- One pin for four places: two at the feet of a pair of lifting scissors, two at the table. Twenty a year.
- Datum: inner face of the cover that closes the outer end. A beam closes the other end at 240.
- At a foot, 50.2 bores in the frame at 0 to 15 and 215 to 240. Between them the arm's bushes, 50 bore, have their middles at 42 and 188, and a cylinder's bushed eye lies at 80 to 150.
- Cylinder and arm load the pin in opposite directions, with up to 159 kN each.
- Both turn on the pin with a friction of about 610 N m in all when the load is off centre. The pin must stand still; an M12 screw crosses the inner frame bore at 227.5.
- At the table the load is far smaller and nothing drags the pin round.
- It is fitted and drawn from the outer end only.

Half of the 159 kN goes from the eye to each arm bush, over a lever of about 56. On a 50 pin that bends with 4.4 kN m, or 360 MPa, which would bring S355 to its yield point. So I use 42CrMo4, induction hardened and ground to 49.95 for the bronze bushes.

The length is 239, with 0.5 of play at each end. A 12.5 hole crosses the pin 12 from its inner end and takes the M12 screw. Friction of 610 N m puts 610 / 0.05 = 12.2 kN on the screw at each side of the pin, about 145 MPa of shear. That end is left soft so it can be drilled.

The outer end has an M12 thread, 18 deep, for a puller, and with it the fitter can also turn the cross hole into line. The table's pins need no cross hole, but one pattern for all four places saves mixing them up. Bevelled ends help it through the bores.

CAD program (build123d, mm):

```python
"""Pivot pin."""

from functools import cache
from build123d import *

TABLE_W = 1500
PLAY = 0.5
PIN_PLAY = 0.05
PIN_D = 50
LUG_T = 25
CROSS_HOLE, CROSS_AT = 12.5, LUG_T / 2 - PLAY  # from the pin's inner end
HALF_W = TABLE_W / 2
RAIL_T = 10
BEAM_Y = 500
PITCH = {3: 0.5, 4: 0.7, 5: 0.8, 6: 1, 8: 1.25, 10: 1.5, 12: 1.75, 16: 2}
DOWN = (Align.CENTER, Align.CENTER, Align.MAX)
CAP_Y = HALF_W - RAIL_T
PIVOT_PIN_L = CAP_Y - BEAM_Y - 2 * PLAY


def upright(x, y, z, angle=0):
    """A place whose Z points to -Y, turned about it by the angle."""
    return Pos(x, y, z) * Rot(90, 0, 0) * Rot(0, 0, angle)


def turned(*profile, mode=Mode.ADD):
    """Adds the body that a half section of (diameter, z) points gives about Z."""
    with BuildSketch(Plane.XZ) as half:
        Polygon(*[(d / 2, z) for d, z in profile], align=None)
    revolve(half.sketch, Axis.Z, mode=mode)


def holes(d, points):
    with Locations(*points):
        Hole(d / 2)


def tapped(d, depth, places):
    """Blind threads, drilled three pitches deeper."""
    with Locations(*places):
        Cylinder(d / 2, depth, align=DOWN, mode=Mode.SUBTRACT)
        Cylinder((d - PITCH[d]) / 2, depth + 3 * PITCH[d], align=DOWN, mode=Mode.SUBTRACT)


def pivot_pin_blank():
    d = PIN_D - PIN_PLAY
    with BuildPart() as blank:
        turned((0, -PIVOT_PIN_L), (d - 4, -PIVOT_PIN_L), (d, 2 - PIVOT_PIN_L), (d, -1), (d - 2, 0), (0, 0))
    return blank.part


@cache
def make_pivot_pin():
    """z = 0 is the outer end, 0.5 inside the cover's inner face, and the pin runs toward -Z.
    At the foot of the scissors its cross hole takes the screw in the inner frame bore; at the table nothing drags it round, and the hole stays empty."""
    with BuildPart() as pin:
        add(pivot_pin_blank())
        tapped(12, 18, [Location()])  # for a puller, which also turns the cross hole into line
        holes(CROSS_HOLE, [upright(0, 0, CROSS_AT - PIVOT_PIN_L)])
    return pin.part


result = make_pivot_pin()
```
